A rover wheel's outer cover has a stepped hole in its middle, 28 mm across and 4.5 mm deep, then 24 mm across, which must be closed against sand. The closing part also turns a disc magnet, 6 mm across, 3 mm thick and magnetised across its diameter, in front of a sensor on the fixed axle; the sensor's top lies 8.6 mm below the cover's face, and the gap to the magnet should be 1 to 1.5 mm. It runs at 73 rpm, carries no load, should not stand proud of the cover, and is needed 40 times a year.

The sensor reads the magnet's field, so the holder must not be steel, which would draw the field aside. ABS does not, it bonds well, and at 40 a year it is simply turned from bar.

A flange of 27.9 mm rests on the step of the hole and sets the depth; the glue only has to hold. Below it a spigot of 23.6 mm reaches 3 mm into the smaller bore. The magnet's pocket, 6.05 mm across and 3 mm deep, is cut into that spigot from below, so the magnet ends flush with it, 7.5 mm under the cover's face. That leaves 8.6 − 7.5 = 1.1 mm to the sensor.

The outside lies 0.6 mm below the cover's face, where a stone or a wall touches the cover first. The flange's rim centres the disc, with 0.05 mm of play all round; the spigot has 0.2 mm and stays clear. The pocket is on the turning axis and comes from the same setting as that rim, so the magnet runs true over the sensor.

The model, in FreeCAD:

```python
"""Centre disc. Closes the hub and carries the encoder's magnet, which is magnetised across its diameter.
z runs outward from the middle of the wheel; the cover's face lies at COVER_Z."""

import FreeCAD as App
import Part
from FreeCAD import Vector


def half_section(points):
    """The half section of a round piece from (radius, z) corners."""
    corners = [Vector(r, 0, z) for r, z in points]
    return Part.Face(Part.makePolygon(corners + corners[:1]))


COVER_Z = 58
DISC_D, DISC_Z, MAGNET = 28, 50.5, (6, 3)
CENTRE_DISC = [(0, DISC_Z + MAGNET[1]), (MAGNET[0] / 2 + 0.025, DISC_Z + MAGNET[1]), (MAGNET[0] / 2 + 0.025, DISC_Z), (11.8, DISC_Z), (11.8, DISC_Z + 3), (DISC_D / 2 - 0.05, DISC_Z + 3),
               (DISC_D / 2 - 0.05, COVER_Z - 0.6), (0, COVER_Z - 0.6)]

disc = half_section(CENTRE_DISC).revolve(Vector(0, 0, 0), Vector(0, 0, 1), 360)

result = disc
Part.show(result)
```
